- Guides a 6 mm pin into a hole in the rim of a robot's tool flange, to set that axis to zero after service.
- Datum: the tool flange's axis and front face; x is negative behind the face, z up, in mm.
- It seats on a machined pad on the right side, 68 from the axis, with M5 threads at x -56, z -18 and z -4. The pad begins at x -62.5, at a raw step 3 high, and ends at x -50.
- The pin's hole lies at x -9, z -11. The tool flange is 100 across, so its rim there is 19 nearer the axis than the pad, and the pin crosses that gap.
- Between pad and pin a reducer's fixed flange, 134 across, stands from x -49 to -36.
- A push-in cap, 15 across, covers the hole in use.
- Block and cap must stay behind the front face, where tools are bolted on.
- Hand loads only; dust and splashes. 1,500 a year.

The pad lies 68 mm from the axis and the reducer's flange reaches 67, so a straight plate passes over it with 1 mm to spare. No bend or step is needed, and the block is laser cut from 10 mm S355, then drilled, reamed and painted.

Ten millimetres gives the pin a guide longer than its own diameter, so it enters the flange nearly square. A pin ground to h6 has at most 0.02 mm of play in the H7 hole. Across the 19 mm gap that lets it stray 0.05 mm at the rim, or 0.06° of the axis. The hole is reamed to 6 in a jig.

The screw holes are 5.5 for M5. At calibration the pin goes in first and the screws are tightened after it, so the play lets the block settle where the flange's hole is. Small errors in the place of the pad's threads then don't matter.

The plate ends 7.5 mm ahead of the pin's centre, just enough to back the cap, and stays 1.5 mm behind the tool face. It measures 60.5 × 30, and its front corners are rounded, R12 below and R6 above.

CAD program (FreeCAD, mm):

```python
"""T zero block; T is the tool flange's axis.

The block lies flat: x = 175 is the tool flange's front face, y is the brief's z,
and z rises from the pad (z = 0) away from the flange's axis.
"""

import FreeCAD as App
import Part
from FreeCAD import Vector

FLANGE_REACH = 175
CLEARANCE = 5.5  # M5
T_ZERO_AT = (166, -11)  # the T block and its cap stay behind the tool flange's face
ZERO_PIN = 6  # H7
T_ZERO_BOLTS = [(119, -18), (119, -4)]
THICK = 10


def oblong(corners, thick):
    """A block from its corners (u, v, radius), the first and third of them opposite."""
    (left, low, _), (right, high, _) = corners[0], corners[2]
    solid = Part.makeBox(right - left, high - low, thick, Vector(left, low, 0))
    for u, v, r in corners:
        middle = Vector(u, v, thick / 2)
        solid = solid.makeFillet(r, [e for e in solid.Edges if e.CenterOfMass.distanceToPoint(middle) < 0.001])
    return solid


def hole(at, d):
    return Part.makeCylinder(d / 2, THICK + 2, Vector(*at, -1))


block = oblong([(113, -26, 2), (FLANGE_REACH - 1.5, -26, 12), (FLANGE_REACH - 1.5, 4, 6), (113, 4, 2)], THICK)
cuts = [hole(at, CLEARANCE) for at in T_ZERO_BOLTS] + [hole(T_ZERO_AT, ZERO_PIN)]

result = block.cut(cuts)
Part.show(result)
```
